Each of six laser beams in a printing head, 200 W apiece, needs a barrel that holds its fibre and two lenses in line; at 80 heads a year that makes 480. Depths run along the beam from the underside of the carrying plate, which is 7 mm thick and has an M12 x 1 thread, opened to 12.2 mm over its first 2.6 mm, with an O-ring 12 x 1.5 in a recess 16 mm across and 1.2 mm deep round its mouth: the fibre's M8 x 0.75 connector seats at -7.5 with a 3.2 mm ferrule 12 mm long, the lenses, 18 mm across with 4 mm rims and 16 mm clear, lie at 44 to 48 and 55 to 59 with a loose spacer between, and an M20 x 0.5 ring 6 mm long clamps them from below. A water jacket of 29 mm bore surrounds depths 0 to 23, fed at 3 bar through two M5 ports in the plate, 11.5 mm off the axis; below it the head's bore is 26 mm wide to depth 69, and the barrel tilts in it for aiming.

Fibre and lenses must share one axis, so a single turned piece of 6061 holds them all; aluminium also carries the heat of the fibre end to the water. The lens bores step from 20 to 18 to 16 mm, all open at the lower end. The upper lens rests on the last step, and everything else stacks against it.

A collar 6 mm long and 28.95 mm across closes the jacket, with a groove for an O-ring. Above it the barrel narrows to 20 mm, leaving 4.5 mm for water all round. At 24 mm its shoulder would cover more than half of each port.

Water pushes the barrel off its plate with at most 0.3 MPa x 547 mm² = 164 N. The thinnest section, between the M12 and M8 threads, has 41 mm² and sees 4 MPa.

The lower part is 24 mm across, which leaves 1 mm all round for aiming, and it ends at depth 65, 4 mm above the step in the head.

The part in CadQuery (millimetres):

```python
"""Lens barrel. Images the core of its fibre, 0.135 across, 2.4 times as large; the beam is narrowest at depth 161, at the tip of the wire that it melts, where the spot is within 0.7; water washes its waist.
z = 0 is the lower end, at depth 65, and z runs up towards the fibre: depth = 65 - z."""

from math import radians, tan
import cadquery as cq

SLIP = 0.05
LEAD_IN = 0.5
RELIEF = (2, 0.8)
POINT = 0.5 / tan(radians(70))  # length of a drill's point, in diameters
GLAND_W = 2.1
CROWN_STATION = 168
FIBRE_PLATE_T = 7
PLATE_STATION = CROWN_STATION - FIBRE_PLATE_T
JACKET_BORE = 29
JACKET_L = 23
JACKET_SEAL = 26.5
BARREL_D, BARREL_END, BARREL_WAIST, BARREL_THREAD, BARREL_CLEAR, BARREL_COLLAR = 24, 96, 20, 12, 16, 6
BARREL_L, BARREL_HOLLOW, BARREL_SHOULDER = 72.5, 56.5, PLATE_STATION - BARREL_END
LENS_D = 18
LENS_T = 4
LENS_STATIONS = (102, 113)
LENS_RING_D = 20
LENS_RING_L, LENS_SEAT = LENS_STATIONS[0] - BARREL_END, LENS_STATIONS[1] + LENS_T - BARREL_END
FIBRE_THREAD, FIBRE_THREAD_L, FERRULE_D = 8, 6, 3.2


def rod(d, z0, z1):
    return cq.Workplane("XY", origin=(0, 0, z0)).circle(d / 2).extrude(z1 - z0)


def turned(points):
    """A profile of (radius, z) revolved about z."""
    return cq.Workplane("XZ").polyline(points).close().revolve(360, (0, 0, 0), (0, 1, 0))


def drill_point(d, z, way=-1):
    """The cone that a drill leaves where a smaller hole goes on."""
    return turned([(0, z), (d / 2, z), (0, z + way * POINT * d)])


collar, r, end = BARREL_SHOULDER - JACKET_L, (JACKET_BORE - SLIP) / 2, BARREL_THREAD / 2
groove, root = collar + (BARREL_COLLAR - GLAND_W) / 2, JACKET_SEAL / 2
piece = turned([
    (0, 0), (BARREL_D / 2, 0), (BARREL_D / 2, collar), (r, collar), (r, groove), (root, groove), (root, groove + GLAND_W), (r, groove + GLAND_W),
    (r, collar + BARREL_COLLAR), (BARREL_WAIST / 2, collar + BARREL_COLLAR), (BARREL_WAIST / 2, BARREL_SHOULDER), (end, BARREL_SHOULDER),
    (end, BARREL_L - LEAD_IN), (end - LEAD_IN, BARREL_L), (0, BARREL_L),
])
for d, depth in ((LENS_RING_D, LENS_RING_L + RELIEF[0]), (LENS_D, LENS_SEAT), (BARREL_CLEAR, BARREL_HOLLOW), (FERRULE_D + 0.1, BARREL_L)):
    piece = piece.cut(rod(d, 0, depth))
piece = piece.cut(drill_point(BARREL_CLEAR, BARREL_HOLLOW, 1))
piece = piece.cut(rod(FIBRE_THREAD, BARREL_L - FIBRE_THREAD_L - 1.5, BARREL_L))

result = piece
```
